At the front end of a loader's beam a toothed belt turns round a free pulley, and this part holds it. With the pulley's axis as datum, the beam's end face lies 30 mm behind, is 62 mm wide and 80 mm high, and has M5 threads at ±25.5 mm across and ±34 mm up. A 6 mm end plate with matching holes closes the front, 30 mm ahead. A guide rail 20 mm wide lies flat on each side of the beam, level with the axis, and runs on over this part's sides to 27 mm ahead.

The pulley is 30 mm wide and 55 mm over its flanges, on a 25 mm shaft with 20 mm journals that begin 18 mm either side of the middle. Each belt run pulls up to 450 N. The sliding arm also ends its stroke here, on two 15 mm polyurethane bumpers, which stand back into a 41 mm wide groove in the beam's top, with M4 studs at ±11 mm across and 35 mm up. They take 37 J in 10 mm. The shop is oily, and 150 are built a year.

The block continues the beam's 62 x 80 mm outline and fills the 60 mm between beam and end plate. A pocket 32 mm wide and 61 mm high runs right through, so the pulley goes in from the end with 1 mm free on each side, and the belt passes into the beam.

The journals suit 6004 bearings. Their 42 mm seats are bored from both sides against 2 mm shoulders with a 38 mm bore, through which the shaft is pushed. The 12 mm wide bearings end 1 mm inside the block's sides, clear of the rails. One seat and the through bore are cut together, and the second seat is clocked from them, so that the bearings line up.

The bumpers screw into the roof over the pocket. 37 J in 10 mm peaks near 7.4 kN if the force rises evenly, and it pulls the block off the beam. Four long M5 screws therefore run through the full length, the upper pair almost level with the bumpers.

It is milled from solid 6061-T6, which suits this volume without a casting pattern.

The part in build123d (millimetres):

```python
"""Idler block."""

from collections import namedtuple
from build123d import *

RIGHT = Vector(1, 0, 0)
BACK, FRONT = Vector(0, 1, 0), Vector(0, -1, 0)
SIDES = (1, -1)
PRESS = 0.02
BEAM_W = 62
BEAM_H = 80
END_BLOCK_L = 60
END_SCREW_X = 25.5
END_SCREW_Z = 34
PITCH = {3: 0.5, 4: 0.7, 5: 0.8, 6: 1, 8: 1.25, 10: 1.5, 12: 1.75, 16: 2}
CLEARANCE = {3: 3.4, 4: 4.5, 5: 5.5, 6: 6.6, 8: 9, 10: 11, 12: 13.5}
COUNTERBORE = {3: 6, 4: 7.5, 5: 9, 6: 11, 8: 14, 10: 18}
CLINCH_HOLE = {3: 4.2, 4: 5.4}
RIVET_HOLE = {3: 5, 4: 6, 5: 7}
Holes = namedtuple("Holes", "kind d way depth points sink pitch", defaults=(0, 0))


def tapped(m, way, depth, points, pitch=None):
    return Holes("tapped", m, way, depth, points, 0, pitch or PITCH[m])


def clear(m, way, depth, points, sink=0):
    """Through holes for screws of size m, counterbored by sink."""
    return Holes("clear", m, way, depth, points, sink)


def hole_size(h):
    return {"clear": CLEARANCE, "countersunk": CLEARANCE, "clinched": CLINCH_HOLE, "riveted": RIVET_HOLE}.get(h.kind, {}).get(h.d, h.d)


def countersink(h):
    return 2.24 * h.d if h.kind == "countersunk" else hole_size(h) + 1 if h.kind == "riveted" else 0


def corners(x, y, z):
    return [(s * x, k * y, z) for s in SIDES for k in SIDES]


def frame(origin, z, x=None):
    return Location(Plane(origin=origin, x_dir=x, z_dir=z))


def block(x0, x1, y0, y1, z0, z1, mode=Mode.ADD):
    with Locations(((x0 + x1) / 2, (y0 + y1) / 2, (z0 + z1) / 2)):
        Box(abs(x1 - x0), abs(y1 - y0), abs(z1 - z0), mode=mode)


def rods(d, way, length, points, mode=Mode.ADD):
    with Locations(*[frame(p, way) for p in points]):
        Cylinder(d / 2, length, align=(Align.CENTER, Align.CENTER, Align.MIN), mode=mode)


def outline(points, plane=Plane.XY):
    """A sketch through the points (x, y) or (x, y, corner radius)."""
    with BuildSketch(plane) as shape:
        Polygon(*[p[:2] for p in points], align=None)
        for p in points:
            if len(p) > 2 and p[2]:
                fillet(shape.vertices().sort_by_distance(p[:2])[0], p[2])
    return shape.sketch


def rectangle(x0, x1, y0, y1, r=0):
    return [(x0, y0, r), (x1, y0, r), (x1, y1, r), (x0, y1, r)]


def slab(points, z0, z1, mode=Mode.ADD, plane=Plane.XY):
    extrude(outline(points, plane.offset(z0)), amount=z1 - z0, dir=plane.z_dir, mode=mode)


def drill(holes):
    for h in holes.values():
        rods(hole_size(h), h.way, h.depth, h.points, Mode.SUBTRACT)
        if h.kind == "tapped":  # the tap drill goes three pitches further
            rods(h.d - h.pitch, h.way, h.depth + 3 * h.pitch, h.points, Mode.SUBTRACT)
        if h.sink:
            rods(COUNTERBORE[h.d], h.way, h.sink, h.points, Mode.SUBTRACT)
        if countersink(h):
            with Locations(*[frame(p, h.way) for p in h.points]):
                Cone(countersink(h) / 2, h.d / 2, (countersink(h) - h.d) / 2, align=(Align.CENTER, Align.CENTER, Align.MIN), mode=Mode.SUBTRACT)


HOLLOW_W = 32
BUFFER_PAIR = 11
REACH_BUFFER_Z = 35
END_SCREWS = [(x, z) for x, z, _ in corners(END_SCREW_X, END_SCREW_Z, 0)]
PULLEY_POCKET = rectangle(-HOLLOW_W / 2, HOLLOW_W / 2, -30.5, 30.5, 5)
IDLER_SEAT = 18
IDLER_BEARING = 42
IDLER_SHOULDER = 38
END_BLOCK_HOLES = {"ties": clear(5, BACK, END_BLOCK_L, [(x, -END_BLOCK_L / 2, z) for x, z in END_SCREWS])}
IDLER_BLOCK_HOLES = {**END_BLOCK_HOLES, "buffers": tapped(4, FRONT, 10, [(s * BUFFER_PAIR, END_BLOCK_L / 2, REACH_BUFFER_Z) for s in SIDES])}


def end_block():
    block(-BEAM_W / 2, BEAM_W / 2, -END_BLOCK_L / 2, END_BLOCK_L / 2, -BEAM_H / 2, BEAM_H / 2)
    slab(PULLEY_POCKET, -END_BLOCK_L / 2, END_BLOCK_L / 2, Mode.SUBTRACT, Plane.XZ)


def bore_mouths(part, d, axis, at, size=0.5):
    chamfer([e for e in part.edges().filter_by(GeomType.CIRCLE) if abs(e.radius - d / 2) < 1e-3 and any(abs(e.arc_center.dot(axis) - a) < 1e-3 for a in at)], size)


with BuildPart() as housing:
    end_block()
    rods(IDLER_SHOULDER, RIGHT, BEAM_W, [(-BEAM_W / 2, 0, 0)], Mode.SUBTRACT)
    for s in SIDES:
        rods(IDLER_BEARING - PRESS, RIGHT * s, BEAM_W, [(s * IDLER_SEAT, 0, 0)], Mode.SUBTRACT)
    bore_mouths(housing, IDLER_BEARING - PRESS, RIGHT, (BEAM_W / 2, -BEAM_W / 2))
    drill(IDLER_BLOCK_HOLES)

result = housing.part
```
